Three fingers pull on this handle to close a pair of cloth shears. All positions are from the pivot axis, x toward the hand, z = 0 midway between the two blades.

- It holds a hardened steel tang for good: a plate from z = −5 to −2.5, with a flange along y = −9.4 that rises to z = −0.8. The tang ends at x 56 and has a 4.5 mm hole at x 46, y 1.
- The steel leaves the handle at about x 32.5.
- Clear opening for the fingers: at least 55 x 18 mm, beginning behind the tang.
- The fingers enter from the +z side and pull toward +y, with up to 100 N.
- The thumb handle's stop lands on the outside of the loop at x 98, y 20.6.
- Damp hands, and an hour's use at a time.
- 50,000 a year, at low cost.

Moulding the handle straight round the tang needs no rivets or glue, and plastic running through the 4.5 mm hole locks it. The outer face lies 1.5 mm over the steel.

Strength settles the material. The loop is long and slender, and I estimate 44 MPa at its root under 100 N, still to be tested. That is about where ABS yields, so I use PA6-GF30.

The rim is about 10 mm wide on the +y side, where the fingers pull and the stop lands, and about 6 mm on the other. On the +z face a broad bevel leads into the opening and spreads the pull over the fingers. The opening measures about 65 mm by 21 mm along its middle.

Walls lean away from a parting line round the side, so the mould opens both ways. The loop is up to 11.5 mm thick, too much to mould solid where the rim is broad, so it is cored there from the underside.

CAD program (build123d, mm):

```python
"""Finger handle. Drawn about the pivot axis, then shifted: the finished part's origin is the tang's hole, at x 46, y 1 from the pivot."""

from functools import cache
from math import cos, hypot, radians, sqrt, tan
from build123d import *

STRIP = 2.5
GAP = 5  # between the two plates
FACE = GAP / 2 + STRIP  # outer face of a plate
BEND_R = 2  # inside
REACH = 93  # pivot to tip
SPAN = 30  # width of the plate before its outline is cut
EDGE_R, EDGE_APEX = 740, (20, -9.4)  # the cutting edge is one arc
BACK_Y, TIP_Y, TIP_R, BACK_X = 9.5, 6.2, 3, -10  # the back curves from BACK_X to the tip
CRANK_R = 14
CRANK_X = 9.5
STEP, STEP_X = 0.8, (18, 19)  # behind the pivot the flange steps down
FINGER_SHANK = [(10, BACK_Y, 20), (35, 3.2, 5)]
FINGER_TANG = [(58, 10.5, 1.5), (53.5, 3.5, 5), (54.5, -12, 0)]
KEY_D = 4.5
FINGER_KEY = (46, 1)
BORE = 6
PITCH = 4.8
DEPTH = PITCH / 2  # flanks at 90 degrees
FIRST_R, FLANKS = 20, 31
FINGER_FIRST = 1
LAND_R, LAND_DROP = FIRST_R - PITCH / 4, 0.1  # the plain lands pass clear, and the first flank leads the edges on
BOW = 0.35  # at the tip
RELIEF = 2  # the teeth fall away behind the edge, so that the rows touch where they cut
BEVEL = 10  # lean of the flange and of its ground shearing face
BEVEL_STOCK = 0.3  # what the wheel takes off the flange
BEVEL_END, WHEEL_R = -14, 40  # where the wheel runs out
OUTER, INNER = 6.5, 5  # from the parting line to the outer and the inner face
RISE, EASE = 5, 9  # the blend up to a loop's ridge: its longest run; it rises by run squared / EASE
UNDER_FLARE, UNDER_EASE = 1.5, 0.8  # of an opening and its ridge on the underside
FINGER_COLLAR_R = 0.4
FINGER_COLLAR = (32.5, -2.5, -17.5)
FINGER_LOOP = [
    (24.5, -2.5, 55.9, -1, 2, 2.5, 2.5, 6.5, 6.5),
    (27, 3, 56.1, 1.2, 2, 2.5, 2.5, 6.5, 6.5),
    (37.5, 7, 56.7, 3.5, 2, 2.5, 2.5, 6.5, 6.5),
    (46, 9.5, 58, 6, 2, 2.5, 2.5, 6.5, 6.5),
    (56, 12.5, 60.5, 8.5, 1.5, 2.5, 4, 6.5, 6.5),
    (67.5, 15.5, 67.5, 9.5, 1.5, 3.5, 5, 3, 2),
    (82, 18.5, 80, 8.5, 1.5, 6.5, 5, 1.5, 0.5),
    (97, 20.5, 95.5, 10.5, 1.5, 7.5, 5, 1.5, 1),
    (111, 22.5, 107, 14, 1.5, 7, 5, 1.5, 1.5),
    (124, 24.5, 114.5, 16.5, 2, 9.5, 5, 1.5, 0.5),
    (131.5, 22, 119, 15, 2, 11.5, 5, 1, 0.5),
    (136, 14.5, 122.5, 9.5, 2, 11, 5, 1, 0.5),
    (132, 4, 120.5, 3.5, 1.5, 9, 5, 1.5, 1),
    (123.5, -4, 114, -2.5, 1.5, 6.5, 5, 2, 2),
    (109.5, -13.5, 104, -8.5, 1.5, 4, 5, 3, 3),
    (93, -18, 91.5, -12, 1.5, 3.5, 5, 6, 6),
    (76.5, -19, 77, -13, 1.5, 3, 5, 6.5, 6.5),
    (63.5, -17, 65, -12, 1.5, 2.5, 5, 6.5, 6.5),
    (53, -13.5, 59, -10, 1.5, 2.5, 4, 6.5, 6.5),
    (43, -11.5, 57.2, -7.5, 2, 2.5, 2.5, 6.5, 6.5),
    (33.5, -11.5, 56.3, -5, 2, 2.5, 2.5, 6.5, 6.5),
    (24.5, -11.5, 56, -3, 2, 2.5, 2.5, 6.5, 6.5),
]
ROUND = [(0, 0), (0.06, 0.55), (0.45, 1), (1, 1)]
SCOOP = [(0, 0), (0.04, 0.3), (0.6, 1), (1, 1)]
BLEND = [(0, 0), (0.4, 0), (0.4, 1), (1, 1)]


def edge_point(x):
    return x, EDGE_APEX[1] + EDGE_R - sqrt(EDGE_R**2 - (x - EDGE_APEX[0]) ** 2)


def flange_path(crank):
    """The line of the flange: the edge's arc, then the shank, turned by crank degrees."""
    with BuildLine() as path:
        knee = edge_point(CRANK_X) if crank else EDGE_APEX
        RadiusArc(edge_point(-REACH - 5), knee, -EDGE_R)
        PolarLine(knee, 60, -crank)
        if crank:
            fillet(path.vertices().sort_by_distance(knee)[0], CRANK_R)
    return path.wire()


def bevel_path():
    """The cutting edge at z = 0, and the wheel's run-out at its heel."""
    with BuildLine() as path:
        edge = RadiusArc(edge_point(-REACH - 5), edge_point(BEVEL_END), -EDGE_R)
        JernArc(edge @ 1, edge % 1, WHEEL_R, -12)
    return path.wire()


def across(path):
    """The plane of a section at the tip: x into the blade, y up."""
    return Plane(path @ 0, x_dir=Vector(0, 0, 1).cross(path % 0), z_dir=path % 0)


def flange_face(z, inside=False):
    """A point of the formed flange's outer or inner face, in such a section."""
    return inside * STRIP / cos(radians(BEVEL)) - BEVEL_STOCK - z * tan(radians(BEVEL)), z


def blade_plan(corners):
    """Tip, back, shank and tang; on the flange's side it runs outside the metal."""
    with BuildSketch() as plan:
        with BuildLine():
            TangentArc((BACK_X, BACK_Y), (-REACH, TIP_Y), tangent=(-1, 0))
            Polyline((BACK_X, BACK_Y), *(c[:2] for c in corners), (-REACH, corners[-1][1]), (-REACH, TIP_Y))
        make_face()
        for x, y, radius in [(-REACH, TIP_Y, TIP_R), *corners[:-1]]:
            fillet(plan.vertices().sort_by_distance((x, y))[0], radius)
    return plan.sketch


def flanged_strip(crank, top):
    """Strip with its leading margin turned up to the height top."""
    path, heel, throat = flange_path(crank), flange_face(-FACE), flange_face(-GAP / 2, True)
    with BuildPart() as strip:
        with BuildSketch(across(path)) as section:
            Polygon(heel, (SPAN, -FACE), (SPAN, -GAP / 2), throat, flange_face(top, True), flange_face(top), align=None)
            fillet(section.vertices().sort_by_distance(throat)[0], BEND_R)
            fillet(section.vertices().sort_by_distance(heel)[0], BEND_R + STRIP)
        sweep(path=path)
    return strip.part


def zigzag(first):
    """The corners of a cutting edge, as radius and height."""
    radii = [FIRST_R + k * PITCH / 2 for k in range(FLANKS + 1)]
    return [(LAND_R, -LAND_DROP), *((r, first * (-1) ** k * DEPTH / 2 + BOW * (r / REACH) ** 2) for k, r in enumerate(radii))]


def tooth_profile(first):
    """The same corners about the axis of the rings, which leans by the relief."""
    profile = []
    for r, z in zigzag(first):
        y = edge_point(-r)[1] - z * tan(radians(BEVEL))
        point = Vector(-sqrt(r**2 - y**2), y, z).rotate(Axis.X, RELIEF)
        profile.append((hypot(point.X, point.Y), point.Z))
    return profile


def blade(crank, corners, key, first):
    edge, relieved, teeth = bevel_path(), Plane.YZ.rotated((-RELIEF, 0, 0)), tooth_profile(first)
    with BuildPart() as part:
        add(flanged_strip(crank, DEPTH))
        extrude(blade_plan(corners), amount=2 * FACE, both=True, mode=Mode.INTERSECT)
        with BuildSketch(across(edge)):  # ground shearing face
            lean = FACE * tan(radians(BEVEL))
            Polygon((lean, -FACE), (-lean, FACE), (-3, FACE), (-3, -FACE), align=None)
        sweep(path=edge, mode=Mode.SUBTRACT)
        with BuildSketch(relieved):  # teeth
            Polygon((teeth[0][0] - 1, FACE), *teeth, (teeth[-1][0], FACE), align=None)
        revolve(axis=Axis((0, 0, 0), relieved.y_dir), revolution_arc=180, mode=Mode.SUBTRACT)
        with Locations((0, 0, -LAND_DROP)):  # land
            Cylinder(LAND_R, FACE, align=(Align.CENTER, Align.CENTER, Align.MIN), mode=Mode.SUBTRACT)
        with BuildSketch(Plane.XZ):  # step behind the pivot
            Polygon((0, -LAND_DROP), (STEP_X[0], -LAND_DROP), (STEP_X[1], -STEP), (REACH, -STEP), (REACH, FACE), (0, FACE), align=None)
        extrude(amount=REACH, both=True, mode=Mode.SUBTRACT)
        Hole(BORE / 2)
        with Locations(key):
            Hole(KEY_D / 2)
    return part.part


@cache
def make_finger_blade():
    return blade(0, FINGER_SHANK + FINGER_TANG, FINGER_KEY, FINGER_FIRST)


def spans(poles):
    """The Bezier spans of the smooth closed curve that poles lead."""
    return [[(a + 4 * b + c) / 6, (2 * b + c) / 3, (b + 2 * c) / 3, (b + 4 * c + d) / 6]
            for a, b, c, d in ((poles[k - 3], poles[k - 2], poles[k - 1], poles[k]) for k in range(len(poles)))]


def band(start, end, profile):
    """The faces that follow a profile from one ring of stations to the next."""
    rings = [[a + ((b - a).X * run, (b - a).Y * run, (b - a).Z * rise) for a, b in zip(start, end)] for run, rise in profile]
    return [Face.make_bezier_surface(net) for net in zip(*map(spans, rings))]


def loop(stations, upper):
    """Neck and loop in one skin. upper: the side that is scooped for the hand, -1 outer or 1 inner."""
    outline = [Vector(s[0], s[1]) for s in stations]
    opening = [Vector(s[2], s[3]) for s in stations]
    faces = []
    for side, height in ((-1, OUTER), (1, INNER)):
        shoulders, floors, ridges = [], [], []
        for k, (*_, rounding, flare, high, low, floor) in enumerate(stations):
            flare, edge_z, floor_z, ease = (flare, high, high, EASE) if side == upper else (UNDER_FLARE, low, floor, UNDER_EASE)
            inward = (outline[(k + 1) % len(outline)] - outline[k - 1]).cross(Vector(0, 0, 1)).normalized()
            shoulder = outline[k] + inward * rounding
            way = (shoulder - opening[k]).normalized()
            ridge = opening[k] + way * flare
            run = min(RISE, (shoulder - ridge).length / 2)
            shoulders.append(shoulder + (0, 0, side * edge_z))
            floors.append(ridge + way * run + (0, 0, side * floor_z))
            ridges.append(ridge + (0, 0, side * min(height, floor_z + run**2 / ease)))
        faces += band(outline, shoulders, ROUND) + band(shoulders, floors, BLEND) + band(ridges, floors, BLEND)
        faces += band(opening, ridges, SCOOP if side == upper else ROUND)
    return Solid(Shell(faces)).fix()


def handle_body(stations, upper, radius, collar, *lugs):
    with BuildPart() as body:
        add(loop(stations, upper))
        with Locations(*(Location((x, y), direction) for x, y, direction in (collar, *lugs))):
            Box(15, 24, 20, align=(Align.MAX, Align.CENTER, Align.CENTER), mode=Mode.SUBTRACT)
        fillet(body.faces().sort_by_distance(collar[:2])[0].edges(), radius)
    return body.part


@cache
def finger_body():
    return handle_body(FINGER_LOOP, 1, FINGER_COLLAR_R, FINGER_COLLAR)


body = finger_body()
insert = make_finger_blade()
key = FINGER_KEY

with BuildPart() as part:
    with Locations(-Vector(key)):
        add(body)
        add(insert, mode=Mode.SUBTRACT)

result = part.part
```
